The control cable of an outdoor circuit breaker plugs into a flanged socket on the front wall of its steel box, and this part gives the socket a threaded seat that keeps the box at IP54. About the socket's axis, the body is 39 mm across and passes through a 40 mm hole in the 3 mm wall; four M4 screws stand on a 68 mm circle, 32 degrees above and below the horizontal on either side, and reach 4 mm past the seat; the gasket is 66 mm across, with ears that reach 39 mm from the axis at the screws. The socket's flange has the same outline, and two 6 mm notches in its rim, one at the top and one at the bottom, both 6 degrees to the left of the vertical as seen from the front. The wall is flat for 60 mm all round the axis, and 600 are needed a year.

M4 screws would find only 3 mm of thread in the wall, and each would open a way for water into the box. A ring of S235, 5 mm thick, solves both: the screws reach 4 mm into it and end there, so the wall behind them stays whole.

The bore is 40 mm, as in the wall. The outside is 80 mm, which supports the gasket's ears with 1 mm to spare and leaves 4 mm of steel outside the threads.

The ring is laser-cut, drilled and tapped while it is flat and loose. It is then welded to the wall along its bore, and the seam is ground flush to let the socket pass. That seam lies inside the gasket, so water that creeps behind the ring from its outer edge still can't get into the box. Two 3 mm holes on a 72 mm circle complete it. They stand beside the notches in the socket's flange and show which way up it goes, since the four screws would also let it in upside down. So the ring is welded on with both holes to the left of the axis, as seen from the front. It is coated with the box.

The model, in CadQuery:

```python
"""Socket ring."""

from math import cos, radians, sin
import cadquery as cq


def polar(radius, angle):
    return (radius * cos(radians(angle)), radius * sin(radians(angle)))


SOCKET_RING_D = 80
SOCKET_RING_T = 5
SOCKET_BORE = 40
UNIT_SCREW_D, SOCKET_SCREWS = 4, [polar(34, a) for a in (32, 148, 212, 328)]
RING_HOLE_D = 3
RING_HOLES = [polar(36, a) for a in (96, 264)]


flange = (
    cq.Workplane("XY")
    .circle(SOCKET_RING_D / 2)
    .circle(SOCKET_BORE / 2)
    .extrude(SOCKET_RING_T)
    .faces(">Z")
    .workplane(origin=(0, 0, 0))
    .pushPoints(SOCKET_SCREWS)
    .hole(UNIT_SCREW_D)
    .pushPoints(RING_HOLES)
    .hole(RING_HOLE_D)
)

result = flange
```
